- Holds the rear bearing of a small servo motor in its aluminium seat against a 54 N pull on the shaft.
- Datum: shaft axis and the bracket's face round the seat; forward is away from the seat.
- Bearing: the fixed outer ring spans 14.8 to 19 mm diameter, has a 0.3 mm chamfer round its outside and stands 0.2 mm proud of the face. The inner ring, 10.2 mm across, turns at up to 6000 rpm.
- Threads in the bracket: two M2, at x +12.8 and −12.8, 3.2 mm deep. Screw heads are 1.6 mm high.
- Room: a round recess of 32.4 mm diameter; on the +y side a socket begins at y 11.8. Potting resin lies 4.2 mm forward of the face.
- The bearing must not shift, because the encoder's gap depends on it.
- Around 100 °C, dry. 100,000 a year.

A flat plate does this, so it is pierced and blanked from 2 mm S355 steel and zinc plated.

The 13 mm hole leaves the whole face of the outer ring covered and clears the turning inner ring by 1.4 mm. The disc is 22 mm across, which stays 0.8 mm from the socket. Two ears, 6.3 mm wide, reach the screws and end 0.25 mm inside the recess.

At 0.15 N m each M2 screw pulls about 0.15/(0.2 × 0.002) = 375 N. Together that is 750 N on the ring against a 54 N pull. The ring's edge bears 3.6 mm inside each screw, so bending across the hole is at least 375 × 3.6/(9 × 2²/6) = 225 MPa, against the steel's 355. It rises if contact spreads round the ring, and needs a test.

The plate rests on the ring and its ears stay 0.2 mm off the bracket. With the heads it takes 3.8 mm, so 0.4 mm remains to the resin.

CAD program (OpenSCAD, mm):

```openscad
// Retainer. Its forward face is at z = 0 and +z points to the bearing; the bracket's face is at z = 2.2.

$fn = 96;

M2_CLOSE = 2.2;
RETAINER_D = 22;
RETAINER_ID = 13;
RETAINER_EAR_D = 6.3;
RETAINER_T = 2;
RETAINER_AT = [[12.8, 0], [-12.8, 0]];
RETAINER_FILLET = 2;

module plate() {
    // Round the inner corners where the ears meet the disc.
    offset(r = -RETAINER_FILLET)
        offset(delta = RETAINER_FILLET)
            union() {
                circle(d = RETAINER_D);
                hull()
                    for (at = RETAINER_AT)
                        translate(at) circle(d = RETAINER_EAR_D);
            }
}

module retainer() {
    linear_extrude(height = RETAINER_T)
        difference() {
            plate();
            circle(d = RETAINER_ID);
            for (at = RETAINER_AT)
                translate(at) circle(d = M2_CLOSE);
        }
}

retainer();
```
